- Job: keep road dirt and salt water out of a clutch slave cylinder, and keep its piston in while the unit is handled.
- Datum: the body's shoulder at z = 0, with z toward the fork.
- Body: 24 mm groove to z = 2.5, then a 26 mm lip to z = 4.5. The gearbox face is 17.5 mm below the axis.
- Rod: 7.5 mm across, with a 6 mm neck at z = 44 to 47.5 as packed. From there it moves 26 mm in and 7 mm out, and tilts 5°.
- Piston: 20.57 mm across; its end must stop at z = 5.
- A 4 N spring pushes the piston outward as packed.
- Air must pass as the enclosed volume changes.
- -40 to +120 °C, traces of brake fluid.
- 50,000 a year, fitted by hand.

The boot has to fold by 26 mm, stretch by 7 mm and stay on without tools. EPDM tolerates the brake fluid and the temperature.

Three equal folds, 30 mm across with a 1.2 mm wall, take up the movement. Their crests and roots are rounded, and the roots leave 12 mm inside round the 7.5 mm rod.

Both ends snap into place. The collar's bead is 0.5 mm a side smaller than the body's groove, and the small end is 0.3 mm a side smaller than the rod's neck. Inside the collar a shoulder with a 17.5 mm opening catches the piston's rim at z = 5. It is for handling only and will not resist fluid pressure.

The collar is 33 mm across, which keeps it off the gearbox face. A 1.5 mm breather in the first fold faces down.

It is injection moulded on a mandrel. The 12 mm roots must stretch over 27.6 mm crests to come off, so air lifts them.

The model, in CadQuery:

```python
"""Boot."""

import math
import cadquery as cq


def tan(angle):
    return math.tan(math.radians(angle))


GROOVE_W = 2.5
GROOVE_D = 24
LIP_D = 26
NECK_D = 6
NECK_W = 3.5
BOOT_L, COLLAR_D, COLLAR_L, COLLAR_EDGE, RIB_ZS, RIB_GAP = 47.5, 33, 8.5, 3, (1.5, 4), 0.5
FOLDS, FOLD_D, FOLD_Z, FOLD_PITCH, FOLD_SLOPE, FOLD_R = 3, 30, 16, 12, 60, 1.3
BOOT_WALL, CUFF_D, BEAD_GRIP, CUFF_GRIP, VENT_D = 1.2, 10.5, 0.5, 0.3, 1.5
BEAD_LEAD, SHOULDER_D, SHOULDER_Z = 1, 17.5, 5  # the collar's shoulder overlaps the mouth of the bore
FLASH_H, FLASH_W = 0.12, 0.3


def outline(corners):
    """A face through corners (u, v), or (u, v, radius) where they are rounded."""
    points = [corner[:2] for corner in corners]
    sketch = cq.Sketch().polygon([*points, points[0]])
    for u, v, *radius in corners:
        if radius:
            sketch.vertices(cq.selectors.NearestToPointSelector((u, v, 0))).fillet(radius[0]).reset()
    return sketch


def revolved(corners):
    """A round solid about Z from corners (r, z)."""
    return cq.Workplane("XZ").placeSketch(outline(corners)).revolve(360, (0, 0, 0), (0, 1, 0))


def folds(side):
    """The corners of the bellows' outer (1) or inner (-1) skin, from the first root to the cuff."""
    half, secant = side * BOOT_WALL / 2, math.hypot(1, tan(FOLD_SLOPE))
    crest = (FOLD_D - BOOT_WALL) / 2 + FOLD_R * (secant - 1) + half * secant
    root = crest - FOLD_PITCH / 2 * tan(FOLD_SLOPE)
    corners = [corner for k in range(FOLDS) for corner in
               ((root, FOLD_Z + (k - 0.5) * FOLD_PITCH, FOLD_R - half), (crest, FOLD_Z + k * FOLD_PITCH, FOLD_R + half))]
    return [*corners, (CUFF_D / 2, corners[-1][1] + (crest - CUFF_D / 2) / tan(FOLD_SLOPE), 0.4)]


def boot_skins():
    """The outer and the inner skin, each from the collar to the cuff."""
    r, bead, lip, cuff, neck = COLLAR_D / 2, GROOVE_D / 2 - BEAD_GRIP, LIP_D / 2, CUFF_D / 2, NECK_D / 2 - CUFF_GRIP
    ribs = [corner for z in RIB_ZS for corner in ((r, z - RIB_GAP / 2), (r - RIB_GAP * 0.7, z), (r, z + RIB_GAP / 2))]
    outer = [(r, 0, 0.6), *ribs, (r, COLLAR_L - 0.5, COLLAR_EDGE), (cuff + 4, COLLAR_L + 0.5, 2), *folds(1), (cuff, BOOT_L, 0.4)]
    inner = [(bead + BEAD_LEAD, 0), (bead, BEAD_LEAD), (bead, GROOVE_W), (lip, GROOVE_W), (lip, SHOULDER_Z), (SHOULDER_D / 2, SHOULDER_Z),
             (SHOULDER_D / 2, COLLAR_L - 0.7, 1), *folds(-1), (cuff - 0.5, BOOT_L - NECK_W), (neck, BOOT_L - NECK_W), (neck, BOOT_L)]
    return outer, inner


outer, inner = boot_skins()
section = outer + inner[::-1]

# the mould's seam, along top and bottom
flash = (
    cq.Workplane("XZ", origin=(FLASH_H, 0, 0))
    .placeSketch(outline(section))
    .extrude(FLASH_W / 2, both=True)
)

# breather, facing down
vent = cq.Workplane("YZ", origin=(0, 0, FOLD_Z)).circle(VENT_D / 2).extrude(FOLD_D)

result = revolved(section).union(flash).union(flash.mirror("YZ")).cut(vent)
```
